This is the turning body of a direct-drive hub wheel. It joins tyre, magnets and outer bearing. All z values run outward from the tyre's inner side.

- Tyre: solid rubber, 128 mm bore, to be stretched about 3%; it seats from z 3 to 43 and needs a stop on the outer side.
- Magnet ring: 115 mm outside, z 8 to 38, bonded in.
- Bearing: 32 mm outside, 9 mm wide, z 44 to 53. Its outer ring turns under load. The axle ends at z 53 and stands still.
- The motor's coils reach z 42.
- A cover closes the inner side at z 3. It is centred in the same 115 mm bore, with six M4 screws on a 123.5 mm circle.
- A dark inlay, 1.5 mm thick, dresses the outer face round three spokes.
- It carries 650 N and 15 N m. 24 a year are needed.

Magnets, cover and bearing must share one axis, so I turn their seats in one piece of 6061-T6. A casting would need a pattern and the same turning afterwards, which 24 a year don't repay.

The rim is 132 mm across, 3% over the tyre's bore, with a 142 mm flange as the tyre's stop. Its wall is 8.5 mm thick. The M4 threads sit in the middle of it, with 2.25 mm of metal on either side.

The magnet ring stops on a 2.5 mm step at z 38. The floor at z 44 clears the coils by 2 mm. The bearing seat is 0.02 mm under size, because an outer ring that turns under load would creep in a loose fit. A recess behind it keeps the standing axle off the shell.

Pockets 7 mm deep lighten the floor and leave five ribs, 5 mm wide. The outer face is milled 1.5 mm deep round the spokes for the inlay.

The model, in CadQuery:

```python
"""Wheel shell."""

import cadquery as cq

PITCH = {3: 0.5, 4: 0.7, 5: 0.8, 6: 1, 8: 1.25}  # ISO metric coarse
TYRE_W = 48
RIM_R, FLANGE_R, FACE_R, FACE_Z = 66, 71, 54, 57
RIM_Z0, RIM_Z1 = 3, 43
SPOKES, SPOKE_W, SPOKE_L, SPOKE_BLEND, SPOKE_SLIT, SPOKE_TURN = 3, 8, 42, 14, 3.5, 90
HUB_CAP_R = 52
HUB_CAP_T = 1.5
RING_R = 57.5
MAGNET_Z1 = 38
SHELL_FLOOR = 44
RIBS, RIB_W, RIB_R0, RIB_R1, RIB_DEEP = 5, 5, 21, 50, 7
OUTER_BEARING = (15, 32, 9, 20.4)
COVER_SCREWS = 6
COVER_SCREW_R = 61.75
COVER_SCREW_SIZE, COVER_SCREW_DEEP = 4, 10

HUB_FIT = 0.02
OUTER_SEAT_R, OUTER_SEAT_END = (OUTER_BEARING[1] - HUB_FIT) / 2, SHELL_FLOOR + OUTER_BEARING[2]
SHELL_RELIEF = 25
SHELL_RIM = [(RIM_R - 1, RIM_Z0), (RIM_R, RIM_Z0 + 1), (RIM_R, RIM_Z1), (FLANGE_R - 0.5, RIM_Z1), (FLANGE_R, RIM_Z1 + 0.5), (FLANGE_R, TYRE_W - 1)]
SHELL_FACE = [(FLANGE_R - 2, TYRE_W + 2), (FACE_R, FACE_Z)]
SHELL_BORE = [(RING_R + 0.5, RIM_Z0), (RING_R, RIM_Z0 + 0.5), (RING_R, MAGNET_Z1), (RING_R - 2.5, MAGNET_Z1), (RING_R - 2.5, SHELL_FLOOR),
              (OUTER_SEAT_R + 0.5, SHELL_FLOOR), (OUTER_SEAT_R, SHELL_FLOOR + 0.5), (OUTER_SEAT_R, OUTER_SEAT_END), (SHELL_RELIEF / 2, OUTER_SEAT_END)]


def rib_pockets():
    return (
        cq.Workplane("XY", origin=(0, 0, SHELL_FLOOR))
        .circle(RIB_R1)
        .circle(RIB_R0)
        .extrude(RIB_DEEP)
        .polarArray((RIB_R0 + RIB_R1) / 2, 0, 360, RIBS)
        .rect(RIB_R1 - RIB_R0 + 10, RIB_W)
        .cutBlind(RIB_DEEP)
        .edges("|Z")
        .fillet(6)
    )


def star(length, width):
    arm = (
        cq.Workplane("XY", origin=(0, 0, FACE_Z - HUB_CAP_T))
        .center(length / 2, 0)
        .slot2D(length + width, width)
        .extrude(HUB_CAP_T)
    )
    arms = arm.rotate((0, 0, 0), (0, 0, 1), SPOKE_TURN)
    for k in range(1, SPOKES):
        arms = arms.union(arm.rotate((0, 0, 0), (0, 0, 1), SPOKE_TURN + k * 360 / SPOKES))
    return arms


def hub_recess():
    """The recess round the three spokes."""
    return (
        cq.Workplane("XY", origin=(0, 0, FACE_Z - HUB_CAP_T))
        .circle(HUB_CAP_R)
        .extrude(HUB_CAP_T)
        .cut(star(SPOKE_L, SPOKE_W))
        .edges("|Z")
        .sort(lambda e: e.Center().Length)[:SPOKES]
        .fillet(SPOKE_BLEND)
    )


shell = (
    cq.Workplane("XZ")
    .polyline(SHELL_RIM + SHELL_FACE + [(0, FACE_Z), (0, OUTER_SEAT_END + 1), (SHELL_RELIEF / 2, OUTER_SEAT_END + 1)] + SHELL_BORE[::-1])
    .close()
    .revolve(360, (0, 0, 0), (0, 1, 0))
    .cut(rib_pockets())
    .cut(hub_recess())
    .cut(star(SPOKE_L, SPOKE_SLIT))  # the slit that splits each spoke
)

# A thread of that depth, drilled three pitches further.
pitch = PITCH[COVER_SCREW_SIZE]
shell = (
    shell.copyWorkplane(cq.Workplane("XY", origin=(0, 0, RIM_Z0)))
    .polarArray(COVER_SCREW_R, 0, 360, COVER_SCREWS)
    .circle((COVER_SCREW_SIZE - pitch) / 2)
    .cutBlind(COVER_SCREW_DEEP + 3 * pitch)
    .polarArray(COVER_SCREW_R, 0, 360, COVER_SCREWS)
    .circle(COVER_SCREW_SIZE / 2)
    .cutBlind(COVER_SCREW_DEEP)
)

result = shell
```
